- Passes a finger's push on a blade server's front to a switch behind a steel screen.
- All distances run rearward from the front panel's face, on the button's axis.
- Panel: 1.6 mm thick, hole 10.4 mm, with a ring round it that stands 0.8 mm forward.
- Screen: front face at 6.0 mm, 1.52 mm thick, hole 4.8 mm.
- Switch plunger: tip at 7.0 mm, 3.5 mm across; it clicks after 0.3 mm at 1.6 N.
- Return spring, standing on the screen: 6.4 mm outside, 5.6 mm inside, 6.6 mm free, 0.59 N/mm.
- The button must not load the switch at rest, must not fall out forward, and should not be pressed by a flat object that leans on the panel. Wanted force: 3 to 6 N.
- 10 to 55 °C. 100,000 a year.

Every section is round about one axis, so a simple two-part mould makes it in PC-ABS.

The 10 mm head runs in the panel's 10.4 mm hole. Its face stands 0.5 mm proud of the panel but 0.3 mm below the ring, so a flat object rests on the ring. A 12 mm flange behind the panel keeps the button in. It is 1 mm thick and leaves the spring 3.4 mm, so the preload is 0.59 × 3.2 = 1.9 N. A 5.4 mm step centres the spring.

The 3 mm stem passes into the screen's hole and ends 0.6 mm short of the plunger, which keeps the switch unloaded at rest. The click comes after 0.6 + 0.3 = 0.9 mm, at 0.59 × 4.1 + 1.6 = 4.0 N. A shallow dish in the face finds the fingertip.

The part in FreeCAD (millimetres):

```python
"""Power button. Its face looks along -X; it is about its own axis.

x = 0 is the screen's front face; the panel's face, the brief's datum, is x = -6.
"""

import math

import FreeCAD as App
import Part
from FreeCAD import Vector

FACE_X = -6
PANEL_WALL = 1.6
PLUNGER_X = 1
POWER_GAP = 0.6
POWER_SEAT = FACE_X + PANEL_WALL + 1

back = FACE_X + PANEL_WALL
tip = PLUNGER_X - POWER_GAP
collar = POWER_SEAT + 1.2


def plunger_r(x):
    """Radius of the button's stem at x: 3 mm across at the seat, with 1 degree of draft."""
    return 3 / 2 - (x - POWER_SEAT) * math.tan(math.radians(1))


# Half section as (x, radius), from the dished face to the stem's tip
section = [
    (FACE_X, 0),
    (FACE_X, 7 / 2 - 0.5),
    (FACE_X - 0.5, 7 / 2),
    (FACE_X - 0.5, 10 / 2),
    (back, 10 / 2),
    (back, 12 / 2),
    (POWER_SEAT, 12 / 2),
    (POWER_SEAT, 5.4 / 2),
    (collar, 5.4 / 2),
    (collar, plunger_r(collar)),
    (tip, plunger_r(tip)),
    (tip, 0),
    (FACE_X, 0),
]
profile = Part.Face(Part.makePolygon([Vector(x, r, 0) for x, r in section]))
button = profile.revolve(Vector(0, 0, 0), Vector(1, 0, 0), 360)

result = button
Part.show(result)
```
